- Hand knob on an egg plotter's tail screw; a few turns clamp or free the egg.
- The screw is a plain M5 threaded rod without a head or a flat. Datum: its free end.
- The knob and its fixing may take up the last 18 mm of the rod.
- It must not unscrew itself from the rod when turned backward.
- The rod's end should not be felt by the hand.
- Thrust on the screw is 8 N, so the torque is about 8 N mm.
- Room: the nearest part lies 49 mm below the axis.
- Dry indoor use, also by children at workshops.
- 100 a year.

A plain threaded rod gives nothing to key on, so two M5 nuts do it. One lies in a slot of the hub, between two spokes, and can't turn. The other is tightened from outside against the 4 mm web between them. The pair locks on the thread in both directions.

The outer face is left closed, 1.4 mm thick over the rod's end, so no thread touches the hand.

Turning takes little: 8 N mm at the lobes' 20 mm radius is 0.4 N. The size is therefore set by the fingers. Three lobes of 11.5 mm reach 25.8 mm from the axis, far inside the room below. Each lobe has a 7 mm hole.

The knob is printed in PETG on its outer face, with support only in the nut's slot. All edges of that face are chamfered by 0.5 mm.

The model, in CadQuery:

```python
"""Knob. Origin on the axis, in the spokes' inner face; Z runs outward, and the rod's free end, the brief's datum, lies at z = 8.2."""

import math

import cadquery as cq

EDGE = 0.5
PLAY = 0.2
TAIL_CLEAR = 5.4
KNOB_T = 10
LOBE_R, LOBE_D, LOBE_HOLE_D, SPOKE_W = 20, 11.5, 7, 6.5
KNOB_HUB_W, KNOB_BOSS = 14, 1.6
KNOB_FLOOR, NUT_WEB = 1.8, 2.4
NUT_M5 = (5, 8, 4.7)
NUT_PLAY = 0.3

HEX_CORNERS = 1 / math.cos(math.pi / 6)  # a hexagon's width over corners, per width over flats


def nut_slot(nut, reach):
    """A captive nut's pocket, with its way out along +X."""
    width, height = nut[1] + NUT_PLAY, nut[2] + NUT_PLAY
    way_out = cq.Workplane("XY").box(reach, width, height, centered=(False, True, False))
    return cq.Workplane("XY").polygon(6, width * HEX_CORNERS).extrude(height).union(way_out)


# The spoke's flanks run into the lobe's arc just short of its centre
flare = (LOBE_D - SPOKE_W) / 2 / LOBE_R
setback = LOBE_D * flare / (1 + flare**2)
flank_x, flank_y = LOBE_R - setback, LOBE_D / 2 - flare * setback

spoke = (
    cq.Workplane("XY")
    .moveTo(0, -SPOKE_W / 2)
    .lineTo(flank_x, -flank_y)
    .threePointArc((LOBE_R + LOBE_D / 2, 0), (flank_x, flank_y))
    .lineTo(0, SPOKE_W / 2)
    .close()
    .moveTo(LOBE_R, 0)
    .circle(LOBE_HOLE_D / 2)
    .extrude(KNOB_T)
)

knob = (
    cq.Workplane("XY")
    .workplane(offset=-KNOB_BOSS)
    .polygon(6, KNOB_HUB_W * HEX_CORNERS)
    .extrude(KNOB_BOSS + KNOB_T)
    .rotate((0, 0, 0), (0, 0, 1), 30)
)
for angle in (0, 120, 240):
    knob = knob.union(spoke.rotate((0, 0, 0), (0, 0, 1), angle))
knob = knob.faces(">Z").edges().chamfer(EDGE)

# A nut lies in a slot between two spokes, and a second one clamps the web against it
knob = knob.cut(
    nut_slot(NUT_M5, KNOB_HUB_W).rotate((0, 0, 0), (0, 0, 1), -60).translate((0, 0, NUT_WEB))
)
tail_hole = (
    cq.Workplane("XY")
    .workplane(offset=-KNOB_BOSS)
    .circle(TAIL_CLEAR / 2)
    .extrude(KNOB_BOSS + KNOB_T - KNOB_FLOOR + 2 * PLAY)
)

result = knob.cut(tail_hole)
```
